On top of each lift rotor of an electric aircraft, something must spread the pressure of the hub bolts over the wood. The laminated ash hub has a flat top 82 mm wide at the middle, with a 25 mm hole in the middle that leads down to a hollow steel shaft. Six M8 bolts on a 66 mm circle clamp it through spring washers of 18 mm outside diameter. Peak lift of 1435 N and a tilting moment of 250 N m load the worst bolt with 2.8 kN. Rain must stay out of the hole and the shaft. Sixty a year.

Under a washer alone, 2.8 kN on 190 mm² would press the ash with about 15 MPa, more than it bears across the grain. A plate over the whole hub gives about 4850 mm². Six bolts at 3 kN then press with under 4 MPa.

The diameter follows from the washers: 66 + 18 mm puts their outer edge at 84 mm, so 86 mm leaves 1 mm of rim. That overhangs the flat wood by 2 mm on each side. The six holes are 9 mm. The plate is 6 mm thick, so that it carries the pressure between the bolts as well as under them.

It has no middle hole. A closed disc covers the rotor's 25 mm bore and keeps rain out of the end grain and the hollow shaft without a separate cap.

The shape is a flat laser cut in 6061-T6, tumbled to take the burr off the face that lies on the wood.

CAD program (CadQuery, mm):

```python
"""Lift crush plate."""

import cadquery as cq

CLEAR = {3: 3.4, 4: 4.5, 5: 5.5, 6: 6.6, 8: 9}
CRUSH_T = 6

hub, hub_circle, bolt = 86, 66, 8

# a lift rotor's plate is closed: it keeps the rain out of the wood and the hollow shaft
plate = (
    cq.Workplane("XY")
    .circle(hub / 2)
    .extrude(CRUSH_T)
    .faces(">Z")
    .workplane()
    .polarArray(hub_circle / 2, 30, 360, 6)
    .hole(CLEAR[bolt])
)

result = plate
```
